- Carries a card latch and locks it at both ends of its 90° swing (−y to −x). One finger, 15 N at most, unlocks it.
- Datum: pivot axis at the seat; x right, y rear, z up (mm). Lid: z 34.5.
- Seat, 2.2 thick: hole Ø5.1 at the datum; slot 3.6×2 at (6.4, −23.4); slots 5.6×3.3, outer edges (−0.5, 7.4), (13.5, 7.4), (13.5, −24.6). Fixed post at (6.3, −17), top z 22.5.
- Pin: Ø2.5, Ø2.7 above z 20.8; tip z 0.5.
- Latch: underside z 5.1; gap for a bearing z 27.8–30.8; sector radius 14, z 25.6–27.8, to be blocked at x 2.9–5.1, y −14 to −10; lug stops at y 5, x −7.5 to −4.5, z 11–15.
- Card: underside z 17.5. At one of the part's two sites the card's right edge is at x −4, and its corner lies on the part.
- Loads: 30 N vertically, 21 from the axis; 27 mJ at the stop; spring end, 4 N toward +x at y −6, z 6.
- 120,000 a year, 50 °C, UL 94 V-0.

The pin needs bearings far apart, so a boss ends at z 5 and an ear starts at z 28. The load's moment then puts 30 × 21 / 23 = 27 N on each.

Moulded in PC-ABS V0, the holder can include its own release. A pad hangs on an upright leaf 1.5 mm thick and 11.8 mm tall, with a bolt beneath. At 7° the bolt has sunk 1.8 mm, past its 1.4 mm overlap with the sector, and the leaf's strain is at most 0.8%. The post then stops it.

The 15 N limit sets the leaf's thickness. The leaf is 13.8 mm wide, and the pad's dimple is 8.25 mm from it, so at 2400 N/mm² its bending to 7° takes 2400 × 3.9 × 0.122 / (11.8 × 8.25) = 12 N. A leaf of 1.9 mm would take 23 N, and the 1.4 mm that frees the sector already 18 N.

Three snap legs are cut free up to z 12.5. That length keeps their strain at 1.0% as the 0.8 mm barbs pass the seat. Spigot and tongue take the shear, so the legs only hold the block down.

The rear wall takes the latch's blow and thickens from about 2 to 3.3 mm toward the block. One slide from the left forms the latch's room; the rest opens along z.

The part in CadQuery (millimetres):

```python
"""Holder."""

import cadquery as cq
from math import copysign, radians, tan

WALL = 2.2
DRAFT = 1
RIB_DRAFT = 0.6
SEAT_Z = 43
CARD_Z = 60.5
PAST, PLAY = 20, 0.1  # how far cuts run out; clearance a side
HOLDER_H, SILL_H, FRONT_H = 33, 19, 16
LEFT, RIGHT, FRONT, BLOCK_Y, BACK = 4.2, 21, -24.2, -6.5, 7
FLANGE_X, FLANGE_Y = -3.5, 4.3
BOSS_H, BOSS_D, EAR_Z, EAR_H = 5, 7, 28, 2.6  # the pin's lower and upper bearing
STOP_X, STOP_Y = -7.5, 5  # wing that stops the open latch, and on which the card's corner lies
BUTTRESS_Y = 3.8  # over the snap leg the wall that carries the wing thickens toward the block, and takes the latch's blow
PAD_X, PAD_Y, NECK_W, TOUCH_D, LEAF = (5.3, 17.3), (-21.2, -8), 6, 7, 1.5  # the leaf's thickness keeps the press under 15 N
BOLT_X, BOLT_Y, BOLT_Z, HANGER_Y = (2.9, 5.1), (-19.5, -10), (24.2, 27), -14  # hangs under the pad and locks the latch
LEG_X, LEG_W, LEG_FREE, LEG_TIP, LEG_BARB = (-0.5, 13.5), 5.6, 12.5, -5.2, 0.8  # snap legs
SLIT = 1.6
BARB_PLAY = 0.2
SPIGOT_D, SPIGOT_L, TONGUE_X = 5, 6, (4.6, 8.2)  # spigot and tongue locate the holder and take its shear
LATCH_W = 7
SECTOR_R, SECTOR_Y = 14, 2.4  # the bolt rises before the sector when it is stowed, and behind it when it is open
PIN_D = 2.5
KNURL_D = 2.7
PAD_Z, REST_Z = HOLDER_H - WALL, CARD_Z - SEAT_Z
SECTOR_Z = (EAR_Z - 2 * PLAY - WALL, EAR_Z - 2 * PLAY)
PAD_AT = (sum(PAD_X) / 2, sum(PAD_Y) / 2)
LEAF_X = RIGHT - WALL + LEAF / 2
LEAN = PAD_Z * tan(radians(RIB_DRAFT))
LEGS = [(LEG_X[1], FRONT - LEAN, -1), *((x, BACK + LEAN, 1) for x in LEG_X)]  # x, outer face at the seat, the way the barb points
TONGUE = (*TONGUE_X, FRONT - LEAN + PLAY, FRONT - LEAN + WALL - PLAY)  # its hole in the seat
BARB_Z = -WALL - BARB_PLAY


def rect(x0, x1, y0, y1):
    return [(x0, y0), (x1, y0), (x1, y1), (x0, y1)]


def drafted(plan, start, end, angle=RIB_DRAFT, true_at=PAD_Z, plane="XY"):
    """A prism on the polygon plan that narrows from start to end by angle, and has its drawn size at true_at.

    The plan is square-cornered and runs counterclockwise.
    """
    frame = cq.Plane.named(plane)

    def ring(at):
        grow = (true_at - at) * tan(radians(angle))
        corners = zip(plan[-1:] + plan[:-1], plan, plan[1:] + plan[:1])
        return [
            frame.toWorldCoords((x + grow * copysign(1, y1 - y0), y - grow * copysign(1, x1 - x0), at))
            for (x0, y0), (x, y), (x1, y1) in corners
        ]

    low, high = ring(start), ring(end)
    sides = [[low[i - 1], low[i], high[i], high[i - 1]] for i in range(len(plan))]
    faces = [cq.Face.makeFromWires(cq.Wire.makePolygon(points, close=True)) for points in (low, high, *sides)]
    return cq.Workplane(obj=cq.Solid.makeSolid(cq.Shell.makeShell(faces)))


def drafted_round(radius, top, depth, angle=RIB_DRAFT):
    """A round on the pin's axis that has its radius at the top and narrows downward by angle."""
    tip = radius - depth * tan(radians(angle))
    return cq.Workplane(obj=cq.Solid.makeCone(radius, tip, depth, cq.Vector(0, 0, top), cq.Vector(0, 0, -1)))


def holder_hollows():
    """What is open from below: the block, the bay under the pad, the rooms round the boss and under the stop, and the slits that free the legs."""
    slits = [rect(u, u + SLIT, face - WALL - 0.5, face + WALL + 0.5) for x, face, _ in LEGS for u in (x - LEG_W / 2 - SLIT, x + LEG_W / 2)]
    return [drafted(rect(LEFT + WALL, RIGHT - WALL, BLOCK_Y + WALL, BACK - WALL), LEG_TIP, PAD_Z),
            drafted(rect(-LATCH_W, RIGHT - WALL, FRONT + WALL, BLOCK_Y), LEG_TIP, PAD_Z),
            drafted(rect(-LATCH_W, LEFT + PLAY, BLOCK_Y - 1, STOP_Y + PLAY), LEG_TIP, BOSS_H + 1, true_at=BOSS_H),
            drafted(rect(STOP_X - WALL, FLANGE_X - 1, FLANGE_Y - 1, BACK + 1), LEG_TIP, LEG_FREE, true_at=LEG_FREE),
            *(drafted(slit, LEG_TIP, LEG_FREE, true_at=LEG_FREE) for slit in slits)]


def buttress():
    """The wedge on the inside of the rear wall, from the snap leg's root up into the ear."""
    return (
        cq.Workplane("XY", origin=(0, 0, LEG_FREE))
        .polyline([(FLANGE_X, STOP_Y + 1), (FLANGE_X, STOP_Y + PLAY), (LEFT, BUTTRESS_Y), (LEFT + 1, BUTTRESS_Y), (LEFT + 1, STOP_Y + 1)])
        .close()
        .extrude(EAR_Z + 1 - LEG_FREE)
        .intersect(drafted(rect(0, BACK, LEG_FREE, HOLDER_H), FLANGE_X, LEFT + 1, -RIB_DRAFT, LEFT + 1, plane="YZ"))
    )


def latch_room():
    """What is open from the left: the gap between the pin's bearings, and the slot in the block that takes the sector."""
    side = dict(angle=RIB_DRAFT, true_at=0, plane="YZ")
    return [drafted(rect(BLOCK_Y - 0.4, STOP_Y, BOSS_H, EAR_Z), STOP_X - PAST, LEFT, **side).cut(buttress()),
            drafted(rect(BLOCK_Y - 0.4, SECTOR_Y + 0.3, SECTOR_Z[0] - 0.5, EAR_Z), LEFT - 1, SECTOR_R + 0.6, **side)]


def bolt_blank():
    """The bolt and its L-shaped hanger, up to the pad."""
    (left, right), (front, tip), hanger = BOLT_X, BOLT_Y, PAD_X[0] + WALL
    plan = [(left, front), (hanger, front), (hanger, HANGER_Y - WALL), (PAD_AT[0], HANGER_Y - WALL), (PAD_AT[0], HANGER_Y),
            (right, HANGER_Y), (right, tip), (left, tip)]
    return drafted(plan, BOLT_Z[0], PAD_Z, -RIB_DRAFT, BOLT_Z[1])


def bolt_relief():
    """The room over the bolt."""
    return drafted(rect(0, PAD_X[0], FRONT, BLOCK_Y), BOLT_Z[1], PAD_Z, -DRAFT)


neck, leaf = (PAD_AT[1] - NECK_W / 2, PAD_AT[1] + NECK_W / 2), (RIGHT - 2 * WALL, LEAF_X + LEAF / 2)
block = [(LEFT, BLOCK_Y), (RIGHT, BLOCK_Y), (RIGHT, BACK), (FLANGE_X, BACK), (FLANGE_X, FLANGE_Y), (LEFT, FLANGE_Y)]
bolt = bolt_blank().cut(bolt_relief())

holder = (
    drafted(block, 0, HOLDER_H)
    .union(drafted(rect(STOP_X, 0, FLANGE_Y, BACK), LEG_FREE, REST_Z))
    .union(drafted(rect(LEFT, RIGHT, FRONT, BACK), 0, FRONT_H))
    .union(drafted(rect(leaf[0], RIGHT, FRONT + WALL + 0.2, BACK), 0, SILL_H))
    .union(drafted(rect(*leaf, FRONT + WALL + 0.2, PAD_Y[1]), 0, PAD_Z))  # leaf of the release tab
    .union(drafted(rect(*leaf, *neck), 0, HOLDER_H))
)
for x, face, way in LEGS:
    inner, tip = face - way * (WALL + 0.3), face + way * LEG_BARB
    leg = (
        cq.Workplane("YZ", origin=(x, 0, 0))
        .polyline([(inner, 0), (face, 0), (face + way * 0.03, BARB_Z), (tip, BARB_Z), (tip, BARB_Z - 0.5),
                   (face, LEG_TIP), (inner, LEG_TIP)])
        .close()
        .extrude((LEG_W + SLIT) / 2, both=True)
    )
    holder = holder.union(leg)
for hollow in holder_hollows():
    holder = holder.cut(hollow)

# the pin's bearings
ear_r = LATCH_W / 2 - 0.2
ear = (
    cq.Workplane("XY", origin=(0, 0, EAR_Z - 1))
    .moveTo(0, -ear_r)
    .lineTo(LEFT + 1, -ear_r)
    .lineTo(LEFT + 1, STOP_Y)
    .lineTo(-ear_r, STOP_Y)
    .lineTo(-ear_r, 0)
    .threePointArc((-ear_r * 0.5 ** 0.5, -ear_r * 0.5 ** 0.5), (0, -ear_r))
    .close()
    .extrude(EAR_H + 1)
)
boss = drafted_round(BOSS_D / 2, BOSS_H + 1, BOSS_H + 1).union(
    drafted(rect(0, LEFT + 1, -WALL / 2, WALL / 2), 0, BOSS_H + 1, -RIB_DRAFT, BOSS_H + 1)
)
holder = holder.union(ear).union(boss).union(buttress())
for room in latch_room():
    holder = holder.cut(room)

# tongue and spigot
x0, x1, y0, y1 = TONGUE
holder = (
    holder
    .union(drafted(rect(x0 + PLAY, x1 - PLAY, y0 + PLAY, y1 - PLAY), -SPIGOT_L, 0, -RIB_DRAFT, 0))
    .union(drafted_round(SPIGOT_D / 2, 0, SPIGOT_L))
)

# holes for the pin
holder = (
    holder
    .cut(drafted_round(PIN_D / 2 + PLAY, BOSS_H + PLAY, BOSS_H + SPIGOT_L + 1, -RIB_DRAFT))
    .cut(cq.Workplane("XY", origin=(0, 0, EAR_Z + EAR_H)).circle(KNURL_D / 2 + PLAY).extrude(-EAR_H - 1))
)

# release tab
pad = (
    cq.Workplane("XY", origin=(*PAD_AT, PAD_Z))
    .box(PAD_X[1] - PAD_X[0], PAD_Y[1] - PAD_Y[0], WALL, centered=(True, True, False))
    .edges("|Z")
    .fillet(0.8)
)
touch = cq.Workplane(
    obj=cq.Solid.makeCone(TOUCH_D / 2, TOUCH_D / 2 - 0.5, 0.3, cq.Vector(*PAD_AT, HOLDER_H), cq.Vector(0, 0, -1))
)
holder = (
    holder
    .union(pad)
    .union(drafted(rect(PAD_AT[0], leaf[1], *neck), PAD_Z, HOLDER_H))
    .cut(touch)
    .union(bolt)
)

result = holder
```
